An emergency stop button sits at the top of a small robot chair's back, where a bystander slaps it from above. This part holds it. Datum: top of the wooden upright, middle of its rear face.
- Upright: 25 wide, 12 thick; only its rear face is free. On its middle line are two 2 mm pilots, 49 and 65 below its top, for tapping screws 2.9 × 16. The chair's side is 15 to the right of the datum and must not be passed.
- Button: thread M16 × 1, 10 long; panel nut 19 across flats, 3 high; body and tags reach 30 below its seat. The head is 28 across, from 9 to 18 above the seat, and its top must stand 8 above the upright.
- The head is turned clockwise to release it.
- A slap of 80 N may land on the head's rear edge.
- Two leads leave downward.
- Make 30 a year, for indoor use.

The button's axis lies 24 mm behind the upright, which leaves 10 mm between head and wood. The box is 28 mm wide, so it stays 1 mm inside the chair's side.

No spanner fits round the nut in a box this narrow, so a groove 19.4 mm wide under the 2.4 mm top holds it by its flats. The switch is screwed in from above, and the clockwise turn that releases the button also tightens it.

The box is open below for tags and leads. Its back wall runs on 30 mm below the rest, so both screws can be driven straight from behind. A slap at the rear edge pulls on the upper screw with about 120 N: 80 × 38 mm, shared by screws 23 and 7 mm above the tail's end. That wall is therefore 5 mm thick and printed solid, with tapering cheeks on both sides. I estimate 9 MPa across the layers, to be tested.

It prints in PETG on its top face.

The model, in CadQuery:

```python
"""Stop box. Open underneath; its tail is screwed to the upright.

The origin is the top of the box, on the button's axis: 24 behind the upright's rear face and 10 below its top. y runs to the rear, z up.
"""

import cadquery as cq

PLATE_HOLE = 3.4
STOP_D = 16
STOP_REACH, STOP_WIDTH, STOP_HEIGHT, STOP_WALL, STOP_TAIL, STOP_SCREWS = 24, 28, 32, 2.4, 62, (-39, -55)
STOP_BACK = 5  # the wall under the screws takes a blow on the button across its layers
STOP_NUT_FLATS, STOP_NUT_HEIGHT, STOP_NUT_PLAY, STOP_LEAD_IN = 19, 3, 0.4, 0.6  # panel nut M16 x 1
ON_FACE = (True, True, False)

rear, room, ceiling = STOP_WIDTH / 2, STOP_WIDTH - 2 * STOP_WALL, -STOP_WALL - STOP_NUT_HEIGHT

box = (
    cq.Workplane("YZ")
    .polyline([(-STOP_REACH, 0), (-STOP_REACH, -STOP_TAIL), (STOP_BACK - STOP_REACH + 2, -STOP_TAIL), (0, -STOP_HEIGHT), (rear, -STOP_HEIGHT), (rear, 0)])
    .close()
    .extrude(STOP_WIDTH / 2, both=True)
    .edges("|Z and >Y")
    .fillet(3)
)
inside = cq.Workplane("XY", origin=(0, STOP_BACK - STOP_REACH, ceiling - STOP_TAIL)).box(
    room, rear + STOP_REACH - STOP_BACK - STOP_WALL, STOP_TAIL, centered=(True, False, False)
)
# a groove holds the nut by its flats, and the switch is screwed into it
groove = cq.Workplane("XY", origin=(0, 0, ceiling)).box(room, STOP_NUT_FLATS + STOP_NUT_PLAY, STOP_NUT_HEIGHT, centered=ON_FACE)

nut_side = (STOP_NUT_FLATS + STOP_NUT_PLAY) / 2
box = (
    box.cut(inside)
    .cut(groove)
    .edges("|X")
    .edges(cq.selectors.BoxSelector((-1, -nut_side - 0.1, ceiling - 0.1), (1, nut_side + 0.1, ceiling + 0.1)))
    .chamfer(STOP_LEAD_IN)
)

result = (
    box.copyWorkplane(cq.Workplane("XY"))
    .pushPoints([(0, 0)])
    .hole(STOP_D + 0.4, STOP_WALL)
    .copyWorkplane(cq.Workplane("XZ", origin=(0, -STOP_REACH, 0)))
    .pushPoints([(0, z) for z in STOP_SCREWS])
    .hole(PLATE_HOLE, STOP_BACK)
)
```
